Between a drone's folding joint and its GPS puck we need a slim upright. Measured from the top plate, the lower socket runs from 21 mm up to its mouth at 30 mm, and the upper one from its mouth at 90 mm up to 98 mm. Both will be bored to suit your part, up to 5 mm. The lower joint is bonded.

The upper fitting must come off again and always go back to the same heading, because the puck holds a compass. An M3 set screw with a flat tip, at most 2.3 mm across, reaches in there, 94 mm up.

The worst case is a 10 N sideways knock at 118 mm. A 4 mm cable will be wound round the part. Outdoors, dry; 3,000 a year.

The knock bends the part most at the lower socket's mouth: 10 N x 88 mm = 0.88 N m. A 4 mm round rod in 6061-T6 sees 880 / 6.28 = 140 MPa there, and yields at about 240 MPa. A 3 mm rod would see 332 MPa and bend. Aluminium also leaves the compass alone.

The rod is sawn from drawn stock to 77 mm, which fills both sockets to their floors.

For the heading I mill one flat, 1.5 mm from the axis and centred 73 mm from the lower end, where the set screw arrives. The flat is 2.6 mm wide, so the 2.3 mm tip bears fully on it. Its 5 mm length leaves more than 1 mm of play along the rod either way. It lies inside the upper socket, far from the highest stress.

CAD program (build123d, mm):

```python
"""Mast rod. z = 0 is its lower end, 21 mm above the top plate."""

from build123d import *

ROD_D, ROD_L = 4, 77
ROD_FLAT, ROD_FLAT_L = 1.5, 5                # from the axis; the grub screw bears on it and keeps the compass's heading
SEAT_BORE_L = 8


def bore(d, z0, z1, mode=Mode.SUBTRACT):
    with Locations((0, 0, (z0 + z1) / 2)):
        Cylinder(d / 2, abs(z1 - z0), mode=mode)


def rod(d, z0, z1):
    bore(d, z0, z1, Mode.ADD)


GRUB_Z = 4
ROD_FLAT_Z = ROD_L - SEAT_BORE_L + GRUB_Z

with BuildPart() as mast:
    rod(ROD_D, 0, ROD_L)
    with Locations((ROD_FLAT, 0, ROD_FLAT_Z)):
        Box(ROD_D, ROD_D, ROD_FLAT_L, align=(Align.MIN, Align.CENTER, Align.CENTER), mode=Mode.SUBTRACT)

result = mast.part
```
